Under the middle of a camera rail, two halves of a cable tray meet end to end and have to be carried from a 28 mm tube that runs along the rail. Taking the tube's axis and the joint as datum, the trays' undersides lie 15 mm below the axis and 79 to 133 mm behind it, with 4.5 mm holes 6 mm either side of the joint, 122.5 mm behind; the fixed end of a drag chain sits in the tray, with holes 12 mm to the right, 94 and 108 mm behind. The carriage's wheels pass more than 35 mm either side of the axis and reach 7.5 mm below it, the piece must be slid on from the tube's end, and it bears perhaps 50 N; the trays' far ends are held elsewhere. Sixty a year.

The wheels decide the shape. Close to the axis there is room for a boss 40 mm wide, but beyond it everything must stay low, so the arm leaves the boss with its top 15 mm below the axis and passes 7.5 mm under the wheels.

I mill it from one 42 mm long block of 6061-T6. At 60 a year a bent and welded bracket would save little and would need truing afterwards.

The bore is 28.3 mm, so the joiner slides along a drawn tube. One M6 set screw from the front fixes it; the trays' far ends stop it from turning. The arm is 24 mm deep at the boss and 14 mm at the tip. With 50 N acting 86 mm out, the root sees about 1 MPa, so the depth is for threads and a firm seat.

Its flat top has four M4 threads, 9 mm deep: two join the tray halves and two hold the chain's end.

The part in FreeCAD (millimetres):

```python
"""Tray joiner. The tie tube's axis is the x axis."""

import math

import FreeCAD as App
import Part
from FreeCAD import Vector

DOWN = Vector(0, 0, -1)
BACK = Vector(0, 1, 0)
LEFT = Vector(-1, 0, 0)
SIDES = (-1, 1)
# pitch, core
THREAD = {3: (0.5, 2.5), 4: (0.7, 3.3), 5: (0.8, 4.2), 6: (1, 5), 8: (1.25, 6.8)}
LEAD_IN = 0.5
RAW_PLAY = 0.3
RISER_W = 40
TIE_Z = 1677
TIE_D = 28
TRAY_Y = (79, 133)
TRAY_Z = 1662
TRAY_SCREW_Y = 122.5
JOINER_L = 42
JOINER_Z = 1638
JOINER_SCREW_X = 6
CHAIN_Y = 101
CHAIN_START = -14
CHAIN_BOLT = (26, 7)
CHAIN_SCREWS = [(CHAIN_START + CHAIN_BOLT[0], CHAIN_Y + s * CHAIN_BOLT[1]) for s in SIDES]


def outline(x, *corners):
    """A closed outline of (y, z) corners in the plane at x; a third number rounds that corner."""
    points = [Vector(x, corner[0], corner[1]) for corner in corners]
    bends = []
    for i, corner in enumerate(corners):
        p = points[i]
        if len(corner) < 3:
            bends.append((p,))
            continue
        radius = corner[2]
        to_last = (points[i - 1] - p).normalize()
        to_next = (points[(i + 1) % len(points)] - p).normalize()
        half = to_last.getAngle(to_next) / 2
        reach = radius / math.tan(half)
        middle = p + (to_last + to_next).normalize() * (radius / math.sin(half) - radius)
        bends.append((p + to_last * reach, middle, p + to_next * reach))
    edges = []
    for i, bend in enumerate(bends):
        edges.append(Part.LineSegment(bends[i - 1][-1], bend[0]).toShape())
        if len(bend) == 3:
            edges.append(Part.Arc(*bend).toShape())
    return Part.Wire(edges)


def tapped(points, way, m, depth, through=False):
    """One tapped hole at each point; way leads into the metal."""
    holes = []
    for point in points:
        hole = Part.makeCylinder(m / 2, depth, point, way)
        if not through:
            pitch, core = THREAD[m]
            hole = hole.fuse(Part.makeCylinder(core / 2, 3 * pitch, point + way * depth, way))
        holes.append(hole)
    return holes


def seat(point, way, d, depth):
    """A bored seat with its lead-in."""
    mouth = Part.makeCone(d / 2 + LEAD_IN, d / 2, LEAD_IN, point, way)
    return mouth.fuse(Part.makeCylinder(d / 2, depth - LEAD_IN, point + way * LEAD_IN, way))


TIE_BORE = TIE_D + RAW_PLAY

low, pad, boss = JOINER_Z - TIE_Z, TRAY_Z - TIE_Z, RISER_W / 2
profile = outline(
    -JOINER_L / 2,
    (-boss, low, 3),
    (boss, low, 9),
    (TRAY_Y[1], pad - 14, 3),
    (TRAY_Y[1], pad),
    (boss, pad, 9),
    (boss, boss - 1, 16),
    (-boss, boss - 1, 16),
)
joiner = Part.Face(profile).extrude(Vector(JOINER_L, 0, 0))
joiner = joiner.cut(seat(Vector(JOINER_L / 2, 0, 0), LEFT, TIE_BORE, JOINER_L))

screws = [Vector(s * JOINER_SCREW_X, TRAY_SCREW_Y, pad) for s in SIDES] + [Vector(x, y, pad) for x, y in CHAIN_SCREWS]
holes = tapped([Vector(0, -boss, 0)], BACK, 6, boss - TIE_D / 2 + 1, through=True)
holes += tapped(screws, DOWN, 4, 9)
for hole in holes:
    joiner = joiner.cut(hole)

result = joiner.removeSplitter()
Part.show(result)
```
